This seal lies between the flat inside of a jet boat's keel and the foot of the cast water intake above it. If it leaks, the boat fills.

Datum is the centre of the keel's opening, which is 156 mm wide and 340 mm long. The intake's foot is 216 mm wide and reaches 196 mm forward and 198 mm aft. Its mouth is an ellipse 150 mm wide and about 330 mm long.

Sixteen metal spacers, 10 mm in diameter, pass through the joint and hold it 3.2 mm open. Through each an M6 stainless screw runs up into the intake's foot. Twelve stand 95 mm each side of the centreline, at 35, 105 and 175 mm forward and aft. Four stand 62 mm out, at 185 mm forward and aft.

Sea water presses with up to 3.4 bar at speed; oil and petrol may lie in the bilge. Fifty a year. The spacers should stay put while the intake is lowered on.

Oil and petrol on one side and sea water on the other point to nitrile rubber. A flat gasket laser-cut from sheet needs no tool.

The spacers fix the joint at 3.2 mm, so that 4 mm sheet is squeezed by a fifth. Solid nitrile misses this: it can't shrink, only spread, and the band between keel and foot is up to 30 mm wide. At 60 Shore A it takes about 10 MPa, which over 31,000 mm² is 310 kN, or 19 kN a screw; an M6 screw of A4-70 stainless yields at 9 kN. The foot would stop short of the spacers. So the sheet is 4 mm cork-filled nitrile, whose cork does shrink, of a grade that gives a fifth or more at 2.8 MPa. That asks at most 5.4 kN of each screw, and the foot comes down on the spacers. The outline is that of the intake's foot, 216 × 394 mm, with 12 mm corners.

The opening is a slot with round ends, 151 × 336 mm. It just clears the elliptical mouth, so no rubber hangs over the mouth, and it keeps the sealing band as wide as it can be.

The sixteen holes are 9.7 mm for the 10 mm spacers. The rubber grips them, and they stay upright while the intake comes down.

The model, in build123d:

```python
"""Intake gasket. x runs to port, y aft and z up from its underside; the centre of the keel's opening is at y = 760."""

from build123d import *

INTAKE_Y = 760
INTAKE_LENGTH = 340
BORE = 150
BED_T = 4  # cork-filled nitrile, a fifth or more at 2.8 MPa; solid nitrile would hold the foot off the spacers
BED_GRIP = 0.3
DUCT_BASE = (216, 564, 958)
CUT = Mode.SUBTRACT
FLIP = Rot(180, 0, 0)
SIDES = (-1, 1)  # starboard, port


def on(frames, places):
    """Each of the places on each of the frames."""
    frames, places = ([p] if isinstance(p, Location) else p for p in (frames, places))
    return [frame * place for frame in frames for place in places]


def panel(width, length, radius=0, x=0, y=0):
    with BuildSketch() as sketch, Locations((x, y)):
        RectangleRounded(width, length, radius) if radius else Rectangle(width, length)
    return sketch.face()


def rod(d, start, end, places=(Location(),), mode=Mode.ADD):
    """Cylinders along the z of each place."""
    with Locations(on(places, Pos(0, 0, (start + end) / 2))):
        Cylinder(d / 2, abs(end - start), mode=mode)


SPACER_M6 = (6.5, 10)
UNDER_KEEL = Pos(0, INTAKE_Y, 0) * FLIP
GRATE_HOLES = [*[Pos(side * 95, 70 * i - 175, 0) for side in SIDES for i in range(6)], *[Pos(side * 62, end * 185, 0) for side in SIDES for end in SIDES]]
DUCT_SCREWS = on(UNDER_KEEL, GRATE_HOLES)


def grate_plan(grown=0):
    width, start, end = DUCT_BASE
    return panel(width + 2 * grown, end - start + 2 * grown, 12 + grown, y=(start + end) / 2)


with BuildPart() as gasket:
    with BuildSketch():
        add(grate_plan())
        with Locations((0, INTAKE_Y)):
            SlotOverall(INTAKE_LENGTH - 4, BORE + 1, rotation=90, mode=CUT)
    extrude(amount=BED_T)
    rod(SPACER_M6[1] - BED_GRIP, -10, 1, DUCT_SCREWS, CUT)

result = gasket.part
```
